A laboratory stirrer drags a 15 mm magnetic bar round through its closed deck. This part carries the driving magnets on the motor's shaft. Heights are from the motor's front face.
- Shaft: 2 mm in diameter, ending at 8 mm, with its last 4 mm knurled.
- Magnets: two, 10 x 3 mm, one north up and one south up. They should lie as close under the deck as is safe.
- A steel disc, 31 x 1.5 mm with a 6.2 mm bore, is to lie against the magnets' undersides and close their field.
- The deck's underside is at 11.15 mm. Screw heads, 8.5 mm from the axis, reach up to 3.6 mm, and a plate round the shaft to 1.5 mm. Two bosses leave a circle of 41 mm free.
- Speed: 3,000 rpm in use, 5,000 rpm if the motor runs free.
- Quantity: 3,000 a year.

Two magnets have to run true, close under the deck, at up to 5,000 rpm. I mould a disc in PA6, 33 mm across and as thick as the magnets, 3 mm. Its top runs at 9.7 mm, 1.45 mm below the deck.

The magnets sit in through bores of 10.2 mm, 9 mm either side of the axis, so the ends of the 15 mm bar lie above them. As the bores are open below, the magnets rest directly on the steel disc.

At 5,000 rpm each magnet, about 1.8 g, pulls outward with 0.0018 x 0.009 x 524² = 4.4 N. The 2.4 mm of nylon outside the bore holds that, and glue only has to stop it from lifting.

The shaft ends 1.3 mm inside the disc, too little to grip. A hub 4.5 mm long reaches down along it and raises the hold to 5.8 mm. The hub also centres the steel disc. The shaft's knurl bites into the plain 2 mm bore, so no screw upsets the balance.

CAD program (CadQuery, mm):

```python
"""Rotor. z = 0 is the underside of the nylon disc, 6.7 mm above the motor's front face."""

from math import radians, tan
import cadquery as cq

MOTOR_SHAFT_D = 2
ROTOR_D = 33
HUB_D = 6
MAGNET_D, MAGNET_T, MAGNET_X = 10, 3, 9  # one north up, one south up


def lean(height, angle):
    return height * tan(radians(angle))


def drafted(d, bottom, top, draft):
    """A round of diameter d at its bottom, which widens upward by the draft."""
    return (
        cq.Workplane("XZ")
        .polyline([(0, bottom), (d / 2, bottom), (d / 2 + lean(top - bottom, draft), top), (0, top)])
        .close()
        .revolve(360, (0, 0, 0), (0, 1, 0))
    )


rotor = (
    cq.Workplane("XY")
    .circle(ROTOR_D / 2)
    .extrude(MAGNET_T)
    .union(drafted(HUB_D - 0.1, -4.5, 0, 0.6))
    .faces(">Z")
    .workplane(origin=(0, 0, 0))
    .hole(MOTOR_SHAFT_D)  # the shaft's knurl bites into it
    .rarray(2 * MAGNET_X, 1, 2, 1)
    .hole(MAGNET_D + 0.2)
)

result = rotor
```
